- Carries a robot arm's controller board behind the arm's base.
- Datum: inside the base, a channel with its web upright; x runs along it from mid-length, y away from the web's inner face, z up from the floor.
- The channel ends at x = 45. Inside it there is 20 mm of height and 43 mm of depth.
- Two M3 screws pass through the web at x = 14 and 36, z = 10, and may be shared.
- The board is 68.6 x 53.3 mm. Its M3 mounting holes lie at (53.4, 59.0), (58.5, 7.0), (86.5, 7.0) and (101.7, 57.8). Solder points under it need clearance.
- The bench top is 2 mm below the floor.
- Loads: the board's weight, and plugs pushed in by hand.
- Needed: 1,000 a year, at low cost.

The web screws are already there, so the carrier hangs on them and needs no fixing of its own. It is one piece of 2 mm 5052 with one bend. A tongue lies on the channel's floor from x = 8 to 43, and a 15 mm tab stands against the web with two 3.4 mm holes.

Beyond the channel's end a 16 mm neck leads to the deck, 60.3 x 76.5 mm, which leaves a 3.5 mm rim along the board's long sides. The neck starts 6 mm from the web, clear of the bend, so the bend ends cleanly.

Four 4.2 mm holes take self-clinching M3 standoffs, which lift the board off the metal without loose nuts underneath. The deck lies 2 mm above the bench, room for stick-on feet that take the push of the plugs. It is tumbled and anodised black before the standoffs go in.

CAD program (CadQuery, mm):

```python
"""Board carrier. x along the channels from their middle, y away from the web. Its tongue lies in the left channel, on the web screws."""

import cadquery as cq

SHEET = 2
BEND_R = 2
M3_CLEAR = 3.4
CLINCH_D = 4.2  # barrel of an M3 self-clinching standoff, and its hole
CORNER_R = 3
SERVO_MID = 10.1  # along the channel, from the arm's turning axis to mid-length
CHANNEL_L = 90
CHANNEL_H = 24
WEB_HOLES = (-36, -14, 14, 36)
AXIS_TO_WEB = 21
UNO_W = 53.34
UNO_HOLES = ((13.97, 2.54), (66.04, 7.62), (66.04, 35.56), (15.24, 50.8))
UNO_CORNER = (-54, 61)  # from the arm's turning axis: across the channel (minus is away from the web), then along it; the USB socket looks away from the web
CARRIER_RIM, CARRIER_TONGUE, CARRIER_TAB = 3.5, 22, 15


def folded(width, high, length):
    """Folded strip along X: a floor of that width, with a flange of that height at y = 0."""
    bend = BEND_R + SHEET
    return (
        cq.Workplane("YZ")
        .moveTo(0, high)
        .lineTo(0, bend)
        .tangentArcPoint((bend, 0), relative=False)
        .lineTo(width, 0)
        .lineTo(width, SHEET)
        .lineTo(bend, SHEET)
        .tangentArcPoint((SHEET, bend), relative=False)
        .lineTo(SHEET, high)
        .close()
        .extrude(length)
    )


CARRIER_HOLES = [(UNO_CORNER[1] + y - SERVO_MID, AXIS_TO_WEB - SHEET - UNO_CORNER[0] - x) for x, y in UNO_HOLES]

tongue_from = WEB_HOLES[2] - 2 * CORNER_R
deck_from = UNO_CORNER[1] - SERVO_MID - CARRIER_RIM
deck_l, deck_w = UNO_W + 2 * CARRIER_RIM, AXIS_TO_WEB - SHEET - UNO_CORNER[0] + CARRIER_RIM

deck = (
    cq.Workplane(origin=(deck_from, 0, 0))
    .box(deck_l, deck_w, SHEET, centered=False)
    .edges("|Z")
    .fillet(CORNER_R)
)
neck = cq.Workplane(origin=(tongue_from, BEND_R + 2 * SHEET, 0)).box(
    deck_l, CARRIER_TONGUE - BEND_R - 2 * SHEET, SHEET, centered=False
)
tongue = (
    folded(CARRIER_TONGUE, CARRIER_TAB, CHANNEL_L / 2 - SHEET - tongue_from)
    .edges("|Y and >Z")
    .fillet(SHEET)
    .translate((tongue_from, 0, 0))
)

# self-clinching standoffs
standoff_holes = cq.Workplane().pushPoints(CARRIER_HOLES).circle(CLINCH_D / 2).extrude(SHEET)
web_holes = (
    cq.Workplane("XZ")
    .pushPoints([(x, CHANNEL_H / 2 - SHEET) for x in WEB_HOLES[2:]])
    .circle(M3_CLEAR / 2)
    .extrude(-SHEET)
)

result = deck.union(neck).union(tongue).cut(standoff_holes).cut(web_holes)
```
